- Holds a solder spool behind a wire feeder that rides on a moving robot head.
- Datum: the lower M3 thread in the feeder's left side face; y to the back, z up.
- The second M3 thread is at y 15, z 19. The feeder's rear face is at y 18, its top at z 25.
- The spindle's axis is at y 71, z 11. Its end seats on this part's inner face and has an M5 thread.
- The spool is 55 mm across and centred 32 mm from the feeder's side face. Spool and spindle weigh 0.6 kg.
- The head accelerates sideways at 5 m/s².
- The spool must come off to the right without tools, so nothing may support it on that side.
- 20 a year.

All the holes lie in one plane, so a flat laser-cut plate does the job, with no bends. It is tumbled and anodised.

The weight is 0.6 x 9.81 = 5.9 N, hung 33 mm from the plate's middle, so the main effect is twist: about 0.2 N m over the 56 mm from the rear screw to the spindle. With 3 mm sheet about 20 mm high, the spindle's free end drops roughly 0.15 mm, which a spool doesn't notice. Sideways acceleration adds 3 N and bends the plate about 0.05 mm.

The outline tapers from 28 mm high at the rear screw to 21 mm at the spindle. Its upper corner is level with the feeder's top, and all corners are rounded to 4 mm because hands change the spool here. The two M3 screws stand 24 mm apart on a diagonal, so they resist the arm's turning as well as its weight.

The model, in FreeCAD:

```python
"""Spool arm. The origin is the front lower corner of the feeder's left side face; the brief's datum, the lower M3 thread, is at y 78, z 3 here."""

import FreeCAD as App
import Part
from FreeCAD import Vector

CLEARANCE = {2: 2.4, 2.5: 2.9, 3: 3.4, 4: 4.5, 5: 5.5, 6: 6.6, 8: 9}
z_plate_front = 366
z_plate_z = (361, 648)
feeder_h = 28
spool_z = 662
feeder_l = 96
feeder_floor = 6
feeder_wall = 6
spool_y = 515
spool_arm_t = 3
LEFT = Vector(-1, 0, 0)

spool_arm_screws = [(feeder_l - 18, feeder_floor / 2), (feeder_l - feeder_wall / 2, feeder_h - 6)]


def cleared(d, y, z):
    """Clearance hole for a screw of size d, through the arm."""
    return Part.makeCylinder(CLEARANCE[d] / 2, spool_arm_t, Vector(0, y, z), LEFT)


axle = (spool_y - z_plate_front, spool_z - z_plate_z[1])
points = [
    (feeder_l - 24, -2),
    (axle[0] + 10, axle[1] - 10),
    (axle[0] + 10, axle[1] + 10),
    (feeder_l - 10, feeder_h),
    (feeder_l - 24, 8),
]
outline = Part.makePolygon([Vector(0, y, z) for y, z in points + points[:1]])
arm = Part.Face(outline).extrude(LEFT * spool_arm_t)

# Round the corners of the outline
corners = [e for e in arm.Edges if e.BoundBox.XLength > spool_arm_t / 2]
arm = arm.makeFillet(4, corners)

holes = [cleared(3, y, z) for y, z in spool_arm_screws]
holes.append(cleared(5, *axle))
arm = arm.cut(holes)

result = arm
Part.show(result)
```
